Two flight packs ride on top of a drone, side by side, and are changed after every take. Each is 57 wide, 190 long and 76 mm high and weighs 0.86 kg. They need a firm base.

Datum is the middle of the pair. Four plain spacers with M3 screws down their middle stand at x = ±53, y = -54 and +90, and their tops are 8 mm above the deck. Two straps, 20 mm wide and 1.2 mm thick, go round both packs and under the base at y = -76 and +72. A 2 mm rubber pad lies on the base, so nothing may stand proud of it. Manoeuvres reach 2.5 g. Keep it light; 60 a year.

The load is only 1.72 kg x 9.81 x 2.5 = 42 N, spread over the whole area, so a flat 2 mm aluminium sheet does. It is laser-cut, with no bends.

It measures 116 x 196 mm: the two packs with 2 mm between them, and 3 mm over at each end. The straps pull against its long edges, and the spacers leave them room below.

Six windows of 45 x 58 mm take out more than half of the sheet. What remains is a frame with 10 mm sides, joined by bars 5 and 6 mm wide. The wide sides are where the screws sit: a 6.8 mm countersink at x = 53 leaves 1.6 mm to the window and 1.6 mm to the edge. The countersinks are 1.7 mm deep, within the sheet, so the heads lie flush under the pad.

The part in CadQuery (millimetres):

```python
"""Battery tray."""

import cadquery as cq

CLEAR = {2: 2.4, 3: 3.4, 4: 4.5, 5: 5.5}
SINK_D = 6.8  # countersink for ISO 10642 M3
POST_X = 53
SIDE_POST_Y, TAIL_POST_Y = (-38, 56), (200, 228)  # y of the posts under the deck, from the same origin as BATTERY_Y; the tray stands over those at 56 and 200
TRAY_T = 2
TRAY_HALF = 58
BATTERY_SIZE, BATTERY_Y = (57, 190, 76), 110
SIDES = (1, -1)


def both_sides(points):
    return [(side * x, y) for x, y in points for side in SIDES]


TRAY_POSTS = both_sides([(POST_X, SIDE_POST_Y[1]), (POST_X, TAIL_POST_Y[0])])
TRAY_HOLES = [(x, y - BATTERY_Y) for x, y in TRAY_POSTS]


def tray_windows():
    return (
        cq.Workplane("XY")
        .rarray(51, 63, 2, 3)
        .rect(45, 58)
        .extrude(TRAY_T)
        .edges("|Z")
        .fillet(8)
    )


tray = (
    cq.Workplane("XY")
    .rect(2 * TRAY_HALF, BATTERY_SIZE[1] + 6)
    .extrude(TRAY_T)
    .edges("|Z")
    .fillet(5)
    .cut(tray_windows())
    .faces(">Z")
    .workplane(origin=(0, 0, TRAY_T))
    .pushPoints(TRAY_HOLES)
    .cskHole(CLEAR[3], SINK_D, 90)
)

result = tray
```
